This is the backbone of a small motor toy that a child glues together. Distances run from its front end, which also carries a 20 mm wide nose.

- On top: a head block 20 × 20 mm at 0 to 20, a wing support 10 mm long at 40 to 50, and a battery holder on an 18 mm wide tape pad at 88.5 to 144.5.
- Underneath: a gearmotor on a 31 × 18 mm tape pad from 0, a connector on a 10 × 7 mm pad at 75 to 85, and the rear axle's block, centred at 100.5. The block has two pilot holes for 1.6 mm countersunk wood screws, 5 mm each side of the middle.
- Axles at 5.5 and 100.5.
- Load: 40 N down, midway between the axles. It may rest on two diagonal wheels and then twists the part by 0.69 N m.
- Room: 165 mm long, 24 mm wide.
- Dry indoor use; 30,000 a year; no budget for a large tool.

A strip that must take glue, tape and wood screws, without a mould, is best sawn from planed pine. I make it 150 × 20 × 5 mm. The width matches the head block and leaves 1 mm beside the 18 mm pads, and the length carries the holder's pad with 5.5 mm to spare.

Thickness follows from the load. Bending gives 40 × 95 / 4 = 950 N mm on 83 mm³, or 11 MPa. The twist gives 690 / (0.282 × 20 × 5²) = 5 MPa of shear, which is the closer limit for pine. At 3 mm it would be about 13 MPa, and the strip would split.

The only machining is two 1.8 mm clearance holes, 10 mm apart and 100.5 mm from the front. They are countersunk to 3.2 mm from the top, because the battery holder's tape lies across the screw heads and needs them flush.

The part in FreeCAD (millimetres):

```python
"""Spine."""

import FreeCAD as App
import Part
from FreeCAD import Vector

SPINE_L, SPINE_W, SPINE_T, SPINE_X = 150.0, 20.0, 5.0, -5.5
WOOD_SCREW_D = 1.6
WOOD_SCREW_PITCH = 10.0
WOOD_CLEAR_D = 1.8
WHEELBASE = 95.0

spine = Part.makeBox(SPINE_L, SPINE_W, SPINE_T, Vector(0, -SPINE_W / 2, 0))
# Screws of the axle block
for y in (-WOOD_SCREW_PITCH / 2, WOOD_SCREW_PITCH / 2):
    x = WHEELBASE - SPINE_X
    hole = Part.makeCylinder(WOOD_CLEAR_D / 2, SPINE_T + 2, Vector(x, y, -1))
    # 90 degree countersink: as deep as its radius
    sink = Part.makeCone(0, WOOD_SCREW_D, WOOD_SCREW_D, Vector(x, y, SPINE_T - WOOD_SCREW_D))
    spine = spine.cut(hole).cut(sink)

result = spine
Part.show(result)
```
